This piece covers the upper front quarter of both front wheels of a toy trailer. It also keeps the tipping ram in its seats. Dimensions are from the front axle's centre: x forward, y from the middle, z up.

The tyres have a radius of 39 mm and lie between y 44 and 80. A 4 mm axle passes through; 3.3 mm is free on it between the chassis boss, ending at y 39.2, and the hub. The chassis beams span y 24 to 32, with tops at z 39.5. Between them the deck is open up to x 23, and the beams' inner walls end at z 17.2, free to hook under. A rib on each beam's outer side, at x 30, is 2.6 mm wide and 4 mm high.

The ram's 5 mm pegs lie at x 12, z 12.5, out to y ±11.3, in slots open at the top. They can push up with 56 N together. The ram, 16.2 mm thick, leans rearward. The bed comes down to z 55. Snap-on; 60,000 a year.

Both guards and the ram's hold-down can be one ABS moulding, because a bridge over the beams has to join them anyway. The guards are quarter shells, 2.6 mm thick at a radius of 47 mm. Their lips clear the tyres by 4.8 mm.

From the bridge, a finger reaches down over each ram peg and ends 0.4 mm above it, so the ram still swings freely. Two hooks, 5 mm wide, go down inside the beams and catch 0.7 mm under their inner walls. They are about 25 mm long, so they bend easily on the way in. The fingers' 56 N leaves 28 N for each hook.

A web on each side fills the gap between boss and hub. Its hole is 5.4 mm, so the axle locks the guard on but does not load it. Slots over the beams' ribs keep the guards from turning. The cavity reaches the barbs through windows in the bridge, which saves slides there.

The part in FreeCAD (millimetres):

```python
"""Front mudguards."""

from math import cos, radians, sin, tan
import FreeCAD as App
import Part
from FreeCAD import Vector

WALL, DRAFT, PLAY = 1.8, 0.6, 0.4
LEAN = tan(radians(DRAFT))
TYRE_R = 39
AXLE_PITCH = 86
TAIL = -136
HORN = 172
FRAME_Y, TROUGH_Y = 32, 24
TAIL_TOP = 74
HORN_TOP = 80
DECK = 58
BARB = 0.7
HOOK = 1.5
FRONT_HOOK_W = 5
FRONT_HOOK_X = 101
FRONT_BARB_Z = DECK - WALL - TYRE_R - 0.2
FRONT_GUARD_R = 47
GUARD_Y, GUARD_T, GUARD_LIP, GUARD_TOP, GUARD_FOOT = (43, 78), 2.6, 3.2, 78, 8
CHEQUER_TURN, CHEQUER_PITCH = 6.5, 6
FRONT_KEY = 30
KEY_W = 2.6
KEY_H = 4
WEB_Y, WEB_HOLE = (39.7, 42), 5.4  # each guard has an inner web, which the axle passes through
FOOT, TRUNNION_D, BRACKET_Y = (98, 51.5), 5, 10

ORIGIN = Vector(0, 0, 0)
X_AXIS, Y_AXIS = Vector(1, 0, 0), Vector(0, 1, 0)


def polygon(points):
    """The flat face inside a closed polygon."""
    return Part.Face(Part.makePolygon(points + points[:1]))


def side(outline, y0, y1):
    """A prism from y0 to y1, drawn in x and z."""
    return polygon([Vector(a, y0, b) for a, b in outline]).extrude(Vector(0, y1 - y0, 0))


def across(outline, x0, x1):
    """A prism from x0 to x1, drawn in y and z."""
    return polygon([Vector(x0, a, b) for a, b in outline]).extrude(Vector(x1 - x0, 0, 0))


def block(x0, x1, y0, y1, z, height, draft=DRAFT):
    """A block that starts as a rectangle at z and narrows by the draft. A negative height goes down."""
    a, b, h = (x1 - x0) / 2, (y1 - y0) / 2, abs(height)
    inset = h * tan(radians(draft))
    shape = Part.makeWedge(-a, 0, -b, inset - b, inset - a, a, h, b, b - inset, a - inset)
    shape = shape.rotated(ORIGIN, X_AXIS, 90 if height > 0 else -90)
    return shape.translated(Vector((x0 + x1) / 2, (y0 + y1) / 2, z))


def both(*shapes):
    """The shapes of the far side, and their mirror images on the near side."""
    return [*shapes, *Part.makeCompound(list(shapes)).mirror(ORIGIN, Y_AXIS).Solids]


def rect(a0, a1, b0, b1):
    return [(a0, b0), (a1, b0), (a1, b1), (a0, b1)]


def beam_top(x):
    return TAIL_TOP + (x - TAIL) * (HORN_TOP - TAIL_TOP) / (HORN - TAIL)


def wedge(centre, thick, root):
    """An upright section that is thick at the height root and thins downward by the draft."""
    low, high = thick / 2 - root * LEAN, thick / 2 + 10 * LEAN
    return [(centre - low, 0), (centre + low, 0), (centre + high, root + 10), (centre - high, root + 10)]


def blade(outline, y, thick, root):
    """A plate in x and z, centred on y. It is thick at the height root and thins by the draft."""
    return side(outline, y - thick, y + thick).common(across(wedge(y, thick, root), 0, 30))


def guard_sweep(section, angle=GUARD_TOP):
    """Revolves a section in radius and y about the axle, from level up to the guard's top edge."""
    return polygon([Vector(a, b, 0) for a, b in section]).revolve(ORIGIN, Vector(0, -1, 0), angle)


def web_edge(r):
    """The upper edge of a guard's web, from behind the axle to the top of the guard."""
    return [(-5.5, GUARD_FOOT), *[(a * cos(radians(GUARD_TOP)), a * sin(radians(GUARD_TOP))) for a in (r - 6, r)]]


def guard_web(r, lean):
    """Ties the far guard to its axle, between chassis and hub. Above the guard's foot its inner face leans by lean."""
    (y0, y1), top = WEB_Y, r - GUARD_FOOT
    outline = [*web_edge(r), (r, r), (r, GUARD_FOOT), (r - 1.6, GUARD_FOOT), (r - 2, 2), (7, -5.5), (-5, -5.5)]
    section = [(y0 + 0.05, -6), (y1 - 0.05, -6), (y1 + 0.5, r), (y0 - 0.1 + lean * top, r), (y0 - 0.1, GUARD_FOOT)]
    start = Vector(0, y1 - 4, 0)
    return (
        across(section, -6, r)
        .common(side(outline, y1 - 4, y1 + 1))
        .common(Part.makeCylinder(r - 0.9, 5, start, Y_AXIS))
        .cut(Part.makeCylinder(WEB_HOLE / 2, 5, start, Y_AXIS))
    )


r, (y0, y1) = FRONT_GUARD_R, GUARD_Y
x, width = FRONT_HOOK_X - AXLE_PITCH, FRONT_HOOK_W
foot, catch = FOOT[0] - AXLE_PITCH, FRONT_BARB_Z

# both guards with their lips, in one sweep
lip = [(r, y1 - 0.4), (r - GUARD_LIP, y1), (r - GUARD_LIP, y1 - 1.6), (r - GUARD_T, y1 - 1.9)]
guards = guard_sweep(lip + [(a, -b) for a, b in reversed(lip)])

# the gap for the chassis, which leaves the bridge at the top
inner, outer = FRAME_Y + 0.1, FRAME_Y + 0.7
gap = guard_sweep([(r - 2 * GUARD_T, -inner), (r + GUARD_T, -outer), (r + GUARD_T, outer), (r - 2 * GUARD_T, inner)])
guards = guards.cut(gap.common(side(rect(19.7, 50, -1, 50), -y0, y0)))

# chequer plate
tread = block(-0.8, 0.8, -2.2, 2.2, 0, 0.45, 30).rotated(ORIGIN, Y_AXIS, 90).translated(Vector(r - 0.2, 0, 0))
treads = [
    tread.rotated(ORIGIN, X_AXIS, 45 * (-1) ** (i + j))
    .translated(Vector(0, y0 + 5 + CHEQUER_PITCH * j, 0))
    .rotated(ORIGIN, Y_AXIS, -15 - CHEQUER_TURN * i)
    for i in range(10) for j in range(5)
]
guards = guards.multiFuse(both(*treads))
guards = guards.common(side(rect(0, r - 1, GUARD_FOOT, r + 1), -y1 - 1, y1 + 1))
guards = guards.multiFuse(both(guard_web(r, -LEAN)))

# the key's slot, widest at its lower end
slot = KEY_W / 2 + 0.2 + 9 * LEAN
guards = guards.cut(both(
    block(FRONT_KEY - slot, FRONT_KEY + slot, FRAME_Y - 9 * LEAN, FRAME_Y + KEY_H + PLAY + 9 * LEAN, r - 17, 9)
))

seat = [beam_top(AXLE_PITCH + a) - TYRE_R for a in (10.2, 19)]
rest = blade([(10, 45), (10.2, seat[0]), (19, seat[1]), (19.1, 41.5)], FRAME_Y - 0.6, 3, 45)
keep = FOOT[1] + TRUNNION_D / 2 + PLAY - TYRE_R  # a finger holds the ram's trunnion down
finger = blade(
    [(10, 45), (foot - 1.7, keep), (foot + 2.2, keep), (foot + 2.5, 35), (18, 35), (18.2, 42)], BRACKET_Y, 2.4, 45
)
tie = block(10.1, 12, -BRACKET_Y, BRACKET_Y, 44.8, -9.8)
cap = block(10.3, 16.5, -1, 1, 44, 2.3, 3)  # cap of the ram's bearing block

# along the top edge
rib = block(9.9, 12.2, 1 - y1, y1 - 1, 44.9, seat[0] - 44.7).cut(both(
    across([(y0, 30), (y1, 30), (y1, seat[0] + 0.11 * (y1 - y0 - 5)), (y0, seat[0] - 0.11 * 5)], 0, 20)
))
guards = guards.multiFuse([*both(rest, finger), tie, cap, rib])

# the window in the bridge that frees the barb of the hook
barb_y = TROUGH_Y - 0.45
guards = guards.cut(both(block(x - width / 2, x + width / 2, barb_y, barb_y + 2.8, r, -8)))

y = TROUGH_Y - 0.15
hook = (
    across([(y - 0.3, 50), (y, catch), (TROUGH_Y + BARB, catch), (TROUGH_Y + BARB - 0.05, catch - 0.8),
            (y - 0.5, catch - 3), (y - HOOK, catch - 3), (y - HOOK - 0.7, 50)], x - width, x + width)
    .common(side(wedge(x, width, r), 0, y0))
    .common(guard_sweep(rect(1, r - 0.1, 0, y0)))
)
guards = guards.multiFuse(both(hook))

result = guards.removeSplitter()
Part.show(result)
```
